- Task: close the grease-filled strain wave gear in a robot's elbow, and carry the outer bearing of its input shaft.
- Datum: the gear ring's end, z = 0, negative outward.
- Gear ring: 85 mm outside, with a spigot 67 mm across that stands 3 mm out of its face (face at z = 3). Sixteen M4 screws on a 75 mm circle pass cover and ring.
- Shaft: 15 mm; bearing 15 × 28 × 7 from z = 1 to −6; seal 15 × 21 × 3. The gear pushes the shaft outward with about 150 N.
- Pulley: turns from z = −7.5 outward, with a hollow 28 mm across whose floor is at z = −10. The belt round it is 42 mm wide over its back and leaves to one side.
- Grease must be changeable with pulley and belt in place.
- 0 to 45 °C; 200 a year.

Axial room is scarce, so the cover nests into its neighbours. Its rim drops 3 mm over the gear ring's spigot, which centres it. The seal sits in a 26 mm boss that enters the pulley's hollow and stops at z = −9.5, 0.5 mm from the floor. The rest ends at z = −7, again 0.5 mm clear.

The bearing seat is 28 mm across, with a shoulder at z = −6 that takes the shaft's outward push. The screw heads bear on a ledge at z = −1.5, in pockets cut into the cover's edge, so their tops at −5.5 stay below the surface.

Two M4 ports lie opposite each other on a 56 mm circle, beside the belt: their inner edges are 26 mm from the axis and the belt's back is at 21. Grease goes in by one and out by the other.

Loads are small and everything is round: 6061-T6 bar, turned, drilled and anodised.

The model, in build123d:

```python
"""J3 gear cover."""

import math
from collections import namedtuple
from build123d import *

LEAD_IN = 0.5
PLAY = 0.04
FORK_WALL = 9


def polar(r, angle, about=(0, 0)):
    return about[0] + r * math.cos(math.radians(angle)), about[1] + r * math.sin(math.radians(angle))


def ring_of(d, count, first=None, about=(0, 0)):
    """Evenly spaced spots on a circle; by default they straddle the axes."""
    return [polar(d / 2, (180 / count if first is None else first) + 360 * k / count, about) for k in range(count)]


def circle_of(pattern, about=(0, 0)):
    """The spots of a bolt circle (across, count, thread, and the first one's angle if they don't straddle the axes)."""
    return ring_of(*pattern[:2], *pattern[3:], about=about)


PITCH_OF = {3: 0.5, 4: 0.7, 5: 0.8, 6: 1, 8: 1.25}
CLEAR = {3: 3.4, 4: 4.5, 5: 5.5, 6: 6.6, 8: 9, 10: 11}
SINK = {3: 6, 4: 8, 5: 10}
Cup = namedtuple("Cup", "size outside thick spigot bolts reach boss taps pin room cam")
CUP_25 = Cup(size=25, outside=85, thick=10, spigot=(67, 3), bolts=(75, 16, 4), reach=24, boss=(40, 20, 4.5), taps=(30, 8, 6), pin=32, room=66, cam=(9, 26, 16))
Belt = namedtuple("Belt", "pitch width face back line flange deep root flare tip")
HTD_5M = Belt(pitch=5, width=12, face=14, back=1.7, line=0.57, flange=1.5, deep=2.2, root=1.6, flare=6, tip=0.5)
Pulley = namedtuple("Pulley", "belt teeth bore hub recess", defaults=[None, 0])  # hub: on a hollow shaft, its outside, screw circle and count; recess: for the boss of a gear's seal
PULLEY_25 = Pulley(HTD_5M, 25, 14, recess=28)
Gear = namedtuple("Gear", "cup flange thick bolts pilot wall bearing front tail floor pulley stand clamp lock spacer seals ports grease")
J3_GEAR = Gear(CUP_25, flange=93, thick=7, bolts=(83, 16, 4, 0), pilot=74, wall=FORK_WALL, bearing=(70, 86, 8), front=(15, 28, 7), tail=(9, 20, 6), floor=12, pulley=PULLEY_25,
               stand=3, clamp=8, lock=(67, 1, 3), spacer=0, seals=((42, 52, 4), (15, 21, 3)), ports=(56, 2, 4, 0), grease=30)
COVER_LIP = 1
END_PLAY = 0.2
COVER_SEAT = {32: 1.5, 25: 1.5, 17: 1.8}  # the seat of a cover's screws above the spigot, by the cup's size
SEAL_BOSS = 2.5  # round the input seal: its wall, and how far it stands out past the rest of the cover


def polygon(points, on=Plane.XY):
    return Wire.make_polygon([on.from_local_coords(p) for p in points])


def spun(profile):
    """The solid of a half section (r, z) about z."""
    return Solid.revolve(Face(polygon(profile, Plane.XZ)), 360, Axis.Z)


Cut = namedtuple("Cut", "kind way at spots d depth above cored island frame", defaults=[0, None])
WAYS = {"+X": (1, 0, 0), "-X": (-1, 0, 0), "+Y": (0, 1, 0), "-Y": (0, -1, 0), "+Z": (0, 0, 1), "-Z": (0, 0, -1)}
DRILL_POINT, JIG_POINT = 140, 118  # what lies aslant is drilled through a jig


def point(way, at, spot):
    """A spot on a face; its two figures are the other two of x, y and z, in that order."""
    figures = list(spot)
    figures.insert("XYZ".index(way[1]), at)
    return Vector(*figures)


def on_face(way, at, spot=(0, 0), x_way=None):
    return Plane(point(way, at, spot), x_dir=x_way or ((0, 1, 0) if way[1] == "X" else (1, 0, 0)), z_dir=WAYS[way]).location


def drilled(way, at, spots, d, depth, above=1):
    return Cut("drill", way, at, spots, d, depth, above, 0)


def tapped(way, at, spots, thread, depth, above=1):
    return Cut("tap", way, at, spots, thread, depth, above, 0)


def milled(way, at, spots, d, depth=0, above=3, cored=0):
    return Cut("mill", way, at, spots, d, depth, above, cored)


def place_of(cut, spot):
    return (Location() if cut.frame is None else cut.frame) * on_face(cut.way, cut.at, spot)


def cutter(cut):
    r, deep = cut.d / 2, cut.depth
    tip = lambda radius: radius / math.tan(math.radians((DRILL_POINT if cut.frame is None else JIG_POINT) / 2))
    if cut.kind == "tap":
        core, full = r - PITCH_OF[cut.d] / 2, deep + 3 * PITCH_OF[cut.d]
        wall = [(r, cut.above), (r, -deep), (core, -deep), (core, -full), (0, -full - tip(core))]
    elif cut.kind == "bore":
        wall = [(r + LEAD_IN + cut.above, cut.above), (r, -LEAD_IN), (r, -deep), (0, -deep)]
    elif cut.island:
        inner = cut.island / 2
        return spun([(inner - LEAD_IN, cut.above), (r, cut.above), (r, -deep), (inner, -deep), (inner, -LEAD_IN), (inner - LEAD_IN, 0)])
    elif cut.kind == "sink":
        wall = [(r, cut.above), (r, 0), (0, -r)]
    else:
        wall = [(r, cut.above), (r, -deep), (0, -deep - (0 if cut.kind == "mill" else tip(r)))]
    return spun([(max(r, cut.island / 2), z) for r, z in [(0, cut.above), *wall]])


def machine(cuts):
    """Cuts these features into the part that is being built: seats first, then holes."""
    for kinds in (("mill",), ("bore",), ("drill", "tap", "ream"), ("sink",)):
        tools = [tool.moved(place_of(cut, spot)) for cut in cuts.values() if cut.kind in kinds for tool in [cutter(cut)] for spot in cut.spots]
        if tools:
            add(tools, mode=Mode.SUBTRACT)


def broken(profile, size=LEAD_IN):
    """An anticlockwise half section with its outer corners chamfered."""
    out = []
    for before, here, after in zip(profile[-1:] + profile, profile, profile[1:] + profile[:1]):
        a, b = Vector(here) - Vector(before), Vector(after) - Vector(here)
        if here[0] > 0 and a.normalized().cross(b.normalized()).Z > 0.99:
            cut = min(size, a.length / 3, b.length / 3)
            out += [(round(p.X, 4), round(p.Y, 4)) for p in (Vector(here) - a.normalized() * cut, Vector(here) + b.normalized() * cut)]
        else:
            out.append(here)
    return out


def gear_cover_profile(g):
    """z = 0 is the end of the circular spline, whose spigot centres it. Its shoulder takes the wave generator's outward thrust, and its boss holds the input seal."""
    (spigot, high), (_, outside, width), rim, body, seal = g.cup.spigot, g.front, g.cup.outside / 2, g.cup.bolts[0] / 2, g.seals[1][1] / 2
    return broken([(seal, -width - SEAL_BOSS), (seal + SEAL_BOSS, -width - SEAL_BOSS), (seal + SEAL_BOSS, -width), (outside / 2 + 4, -width), (outside / 2 + 4, 1 - width), (body, 1 - width),
                   (body, -COVER_SEAT[g.cup.size]), (rim, -COVER_SEAT[g.cup.size]), (rim, high), ((spigot + PLAY / 2) / 2, high), ((spigot + PLAY / 2) / 2, -END_PLAY), (outside / 2, -END_PLAY),
                   (outside / 2, COVER_LIP - width), (seal, COVER_LIP - width)], 0.3)


def gear_cover_cuts(g):
    """Grease goes in by one port and out by the other; they lie beside the pulley, clear of the belt."""
    spots, thread, seat = circle_of(g.cup.bolts), g.cup.bolts[2], COVER_SEAT[g.cup.size]
    return {"room for the heads": milled("-Z", -seat, spots, SINK[thread], above=g.front[2] - seat),
            "bolt holes": drilled("-Z", -seat, spots, CLEAR[thread], seat + g.cup.spigot[1] + 0.5),
            "grease ports": tapped("-Z", 1 - g.front[2], circle_of(g.ports), g.ports[2], g.front[2] + 0.5)}


profile = gear_cover_profile(J3_GEAR)
cuts = gear_cover_cuts(J3_GEAR)

with BuildPart() as part:
    with BuildSketch(Plane.XZ):
        Polygon(*profile, align=None)
    revolve(axis=Axis.Z)
    machine(cuts or {})

result = part.part
```
